A sprung bolt locks an air cylinder at the end of its stroke. It slides in a side bore of the cylinder's cap, and this plug closes that bore. Depths are from the cap's side face.

- The bore has an M24×1 thread below a recess 27 mm across and 2 mm deep. Nothing may stand out of the side face.
- A coil spring, 8 mm outside, presses on the middle of the plug at a depth of 8 mm, with 15 to 26 N.
- Air at up to 0.7 MPa drives the 20 mm bolt back until its 22.4 mm flange stops on the plug, also at 8 mm: 0.7 × 314 = 220 N.
- The room behind the bolt must breathe as the bolt moves 4.5 mm.
- The lock must be open to service from outside.
- Clean indoor rooms; 120 plugs a year.

The plug sets two things at once: the spring's length and the point where the bolt stops. Both depend on its inner face lying 8 mm deep. A 2 mm head therefore seats on the recess's floor, with 6 mm of threaded body below it. A relief groove under the head lets the thread run out, so that the head and not the thread's end decides the depth. The head is 26.5 mm across, which clears the recess by 0.25 mm all round and lies flush.

It is turned from 6061-T6. About 2.5 mm of the thread has its full profile; with half of that in shear, the bolt's push makes 220 / (π × 23 × 1.25) = 2.4 MPa.

Two 3 mm holes go right through on a 15 mm circle. They take a pin spanner and also vent the spring's room. Their inner edges lie 6 mm from the axis, outside the spring's 4 mm radius.

The model, in OpenSCAD:

```openscad
// Lock plug. It lies flush in the cap's side; the spanner holes vent the spring's room.
// Its origin is on the inner face, 8 mm deep in the cap; z runs outward to the side face.

$fn = 96;
eps = 0.01;

RELIEF_DEPTH = 0.75;  // of the pitch
RELIEF_WIDTH = 2;     // of the pitch
PAD_PLAY = 0.5;

LOCK_PLUG_D = 24;
LOCK_PLUG_PITCH = 1;
LOCK_PLUG_LENGTH = 6;
LOCK_PLUG_HEAD_D = 27;
LOCK_PLUG_HEAD_LENGTH = 2;
LOCK_PLUG_HOLES_D = 15;  // circle through the holes' centres
LOCK_PLUG_HOLES = 2;
SPANNER_HOLE_D = 3;

height = LOCK_PLUG_LENGTH + LOCK_PLUG_HEAD_LENGTH;

// The profile of an outside thread, from the relief at its shoulder to the chamfer at its tip.
function stud(d, pitch, length, shoulder, way) =
    let (r = d / 2, step = RELIEF_DEPTH * pitch, relief = RELIEF_WIDTH * pitch)
    [for (p = [
        [r - step, 0],
        [r - step, relief],
        [r, relief + step],
        [r, length - step],
        [r - step, length]
    ]) [p[0], shoulder + way * p[1]]];

module plug() {
    head_r = (LOCK_PLUG_HEAD_D - PAD_PLAY) / 2;
    rotate_extrude()
        polygon(concat(
            [[0, height], [head_r, height], [head_r, LOCK_PLUG_LENGTH]],
            stud(LOCK_PLUG_D, LOCK_PLUG_PITCH, LOCK_PLUG_LENGTH, LOCK_PLUG_LENGTH, -1),
            [[0, 0]]
        ));
}

difference() {
    plug();
    for (k = [0 : LOCK_PLUG_HOLES - 1])
        rotate([0, 0, 360 * k / LOCK_PLUG_HOLES])
            translate([LOCK_PLUG_HOLES_D / 2, 0, -eps])
                cylinder(d = SPANNER_HOLE_D, h = height + 2 * eps);
}
```
